Hair and dust creep up the shaft of a floor robot's side brush into its greased plain bearing. Something has to close the gap.

- The shaft is 6 mm in diameter and turns at 133 rpm.
- Above the gap is the bearing's fixed end face, 9.9 mm across. Below it is the brush hub's boss, 9.4 mm across and split by a 4.2 mm slot, which turns with the shaft.
- The two faces are 1.8 mm apart with the shaft in the middle of its end play, which is 0.15 mm each way.
- A wall of the hub surrounds the gap, 20.4 mm in inner diameter.
- Drag must be small beside the brush's 0.05 N m.
- The user pulls the brush off for cleaning. The piece must go back on without care for which side is up.
- 120,000 a year, two per robot.

Felt suits this place. It holds a little grease, traps dust, and rubs lightly on plastic at any speed the brush reaches. A plain ring, cut from sheet on a steel-rule die, has no right or wrong side.

The sheet is 2 mm thick. Between faces 1.8 mm apart it is squeezed by 0.2 mm, so it touches both without pressing hard. The shaft's end play changes this to 0.05 mm with the brush at its lowest and 0.35 mm at its highest. Sheet under 1.95 mm would leave a gap at the lowest, so the felt must be ordered at no less than 2 mm. The seal is made on the bearing's face, not on the shaft: the 6.2 mm hole slips over the shaft easily, and the felt bridges the slot in the boss.

The outside is 12.4 mm, so the ring overhangs the bearing's face by 1.25 mm all round and hair has to get past the felt before it reaches the joint. It stays 4 mm clear of the hub's wall, so it does not rub there.

The model, in build123d:

```python
"""Felt washer."""

import math
from build123d import *

DRAFT = 0.6  # degrees


def disc(x, y, d):
    return lambda grow=0.0: Wire.make_circle(d / 2 + grow, Plane((x, y, 0)))


def tapered(outline, z0, z1, grow=0.0, draft=DRAFT):
    """An outline drawn from z0 to z1; it narrows on the way by its draft."""
    first = outline(grow).moved(Pos(0, 0, z0))
    if not draft:
        return Solid.extrude(Face(first), (0, 0, z1 - z0))
    body = Solid.make_loft([first, outline(grow - abs(z1 - z0) * math.tan(math.radians(draft))).moved(Pos(0, 0, z1))], ruled=True)
    straight = [face for face in body.faces().filter_by(GeomType.BSPLINE) if not face.edges().filter_by(GeomType.CIRCLE)]
    planes = [Face(Wire.make_polygon([edge @ 0 for edge in face.outer_wire().order_edges()])) for face in straight]  # the loft's straight sides, as true planes
    return Solid(Shell([face for face in body.faces() if face not in straight] + planes)) if straight else body


def pad(outlines, z0, z1, grow=0.0, draft=DRAFT, on=(Location(),), twin=False, mode=Mode.ADD):
    """Extrudes outlines on the part that is being built; on: the planes that they lie on; twin: on the left side too."""
    solids = [tapered(o, z0, z1, grow, draft).moved(p) for o in (outlines if isinstance(outlines, list) else [outlines]) for p in on]
    add(solids + [s.mirror(Plane.YZ) for s in solids if twin], mode=mode)


def pocket(outlines, z0, z1, grow=0.0, draft=DRAFT, **where):
    pad(outlines, z0, z1, grow, draft, mode=Mode.SUBTRACT, **where)


SHAFT_D = 6

with BuildPart() as washer:
    pad(disc(0, 0, 12.4), 0, 2, draft=0)
    pocket(disc(0, 0, SHAFT_D + 0.2), 0, 2, draft=0)

result = washer.part
```
